Close the top of a robot base, 1,200 x 600 mm, above its steel deck. Positions are from the middle (x along, y across).

- Six lights, 26 mm wide and 18 mm high with an 18 mm rounded outer edge, wrap the outline's corners. They turn the two square corners on a 50 mm outer radius and the other four on 28 mm. The cover continues their shape. Corners and the lights' runs: (−600, −300), 129 along the end and 153 along the side; (352, −300), 86 side and 60 diagonal; (600, −52), 60 diagonal and 92 end; the same half a turn round.
- Four M4 standoffs, 16.5 mm high, at (±380, ±200).
- Eight 24 mm spacers pass through at (±135 and ±470, ±132.5), and a 70 mm duct at the centre.
- A 45 g antenna with a 19 mm stud is mounted on the cover at (365, 0).
- Laser scanners look out just above: no part of the cover may stand higher than the lights.
- No other load; keep it light. 50 a year.

The cover carries only a small antenna, so weight decides the material. In 1.5 mm 5052 aluminium it weighs about a third of the same sheet in steel, and 5052 bends without cracking.

The flat top lies 18 mm above the deck, which is standoff plus sheet and level with the lights. Where a light stands, the sheet stops 0.5 mm short of it. Between the lights, six edges run out and bend down through a quarter circle of 18 mm outer radius, so lights and cover read as one rounded rim. Two corners of the outline are cut off diagonally along with the lights there.

The spacers get 25 mm holes and the duct 70.6 mm. That is enough play for them to pass through without showing a wide gap. The antenna's hole is 19.3 mm and four 4.5 mm holes take the screws. Blank and holes are laser cut, then the edges are bent in small steps over a narrow die and the cover is powder coated. The die must hold the last 6 mm or so of each edge, which stay straight and leave the circle by only 0.25 mm.

The edges stop 0.5 mm above the level of the deck's top. With the last 0.5 mm of the quarter circle they would reach that level, and on the diagonals touch the deck with no play. A bend slightly too deep would then lift the cover off its standoffs and above the lights.

The model, in FreeCAD:

```python
"""Top cover. z = 0 is the ground; the deck's top is at z = 248."""

import math
import FreeCAD as App
import Part
from FreeCAD import Vector

CLEAR = {2: 2.4, 3: 3.4, 4: 4.5, 5: 5.5, 6: 6.6, 8: 9, 10: 11, 12: 12.5}
HALF_L, HALF_W, CORNER, SKIN = 600, 300, 50, 1.5
ARC_X, ARC_Y = HALF_L - CORNER, HALF_W - CORNER
DECK_TOP = 248
QUARTERS = [(-1, -1), (-1, 1), (1, 1), (1, -1)]
WEB_Y = 120
COLUMN, COLUMN_XS, SPACER_D = 25, (135, 470), 24
COLUMNS = [(sx * x, sy * (WEB_Y + COLUMN / 2)) for x in COLUMN_XS for sx, sy in QUARTERS]
DUCT_D = 66
DUCT_WALL = 2
CURB, LIGHT_W, BEVEL = 18, 26, 248
EDGE_GAP = 0.5  # under the bent edges, so that a deep bend doesn't lift the cover off its standoffs
CURB_CORNERS = [((-HALF_L, -HALF_W), 129, 153), ((HALF_L - BEVEL, -HALF_W), 86, 60), ((HALF_L, BEVEL - HALF_W), 60, 92)]
LID_SCREWS = [(sx * 380, sy * 200) for sx, sy in QUARTERS]
ANTENNA_AT, ANTENNA_STUD = (365, 0), 19  # outside the steel base, which would shield it
UP, DOWN = Vector(0, 0, 1), Vector(0, 0, -1)


def holes(points, d):
    """Round holes through the cover's sheet."""
    return [Part.makeCylinder(d / 2, SKIN + 2, Vector(x, y, top - SKIN - 1)) for x, y in points]


def flange(start, end, way, t, radius, lead):
    """A flange bent down from a sheet's edge. start and end lie on the face that becomes the outside; the sheet runs on along way for lead,
    then turns down round that outer radius, and stops EDGE_GAP above the bend's centre."""
    centre = start + way * lead + DOWN * radius

    def bend(r):
        middle = centre + (way + UP) * (r * math.sqrt(0.5))
        tip = centre + way * math.sqrt(r**2 - EDGE_GAP**2) + UP * EDGE_GAP
        return centre + UP * r, middle, tip

    outer, inner = bend(radius), bend(radius - t)
    root = start + DOWN * t
    profile = Part.Wire([
        Part.LineSegment(start, outer[0]).toShape(),
        Part.Arc(*outer).toShape(),
        Part.LineSegment(outer[2], inner[2]).toShape(),
        Part.Arc(*reversed(inner)).toShape(),
        Part.LineSegment(inner[0], root).toShape(),
        Part.LineSegment(root, start).toShape(),
    ])
    return Part.Face(profile).extrude(end - start)


def light_places():
    """Each corner of the top cover: its place, the way along the edge that comes to it, the way out from that edge,
    its runs before and after, and its angle in radians."""
    corners = [(Vector(s * x, s * y, DECK_TOP), before, after) for s in (1, -1) for (x, y), before, after in CURB_CORNERS]
    places = []
    for (a, *_), (p, before, after), (b, *_) in zip(corners[-1:] + corners, corners, corners[1:] + corners[:1]):
        way = (p - a).normalize()
        places.append((p, way, Vector(way.y, -way.x, 0), before, after, way.getAngle(b - p)))
    return places


places, top = light_places(), DECK_TOP + CURB
inset = LIGHT_W + 0.5

points = [p - out * inset - way * (inset * math.tan(angle / 2)) + UP * CURB for p, way, out, _, _, angle in places]
plan = Part.Face(Part.makePolygon(points + points[:1])).extrude(DOWN * SKIN)
rounded = [e for e in plan.Edges if abs(e.Length - SKIN) < 1e-6 and e.CenterOfMass.x * e.CenterOfMass.y > ARC_X * ARC_Y]
plan = plan.makeFillet(CORNER - inset, rounded)

flanges = []
for (a, _, _, _, after, _), (b, way, out, before, _, _) in zip(places, places[1:] + places[:1]):
    edge = UP * CURB - out * inset
    start, end = a + way * (after + 0.5) + edge, b - way * (before + 0.5) + edge
    flanges.append(flange(start, end, out, SKIN, CURB, inset - CURB))
cover = plan.multiFuse(flanges).removeSplitter()

cover = cover.cut(
    holes(LID_SCREWS, CLEAR[4])
    + holes([(0, 0)], DUCT_D + 2 * DUCT_WALL + 0.6)
    + holes([ANTENNA_AT], ANTENNA_STUD + 0.3)
    + holes(COLUMNS, SPACER_D + 1)
)

result = cover
Part.show(result)
```
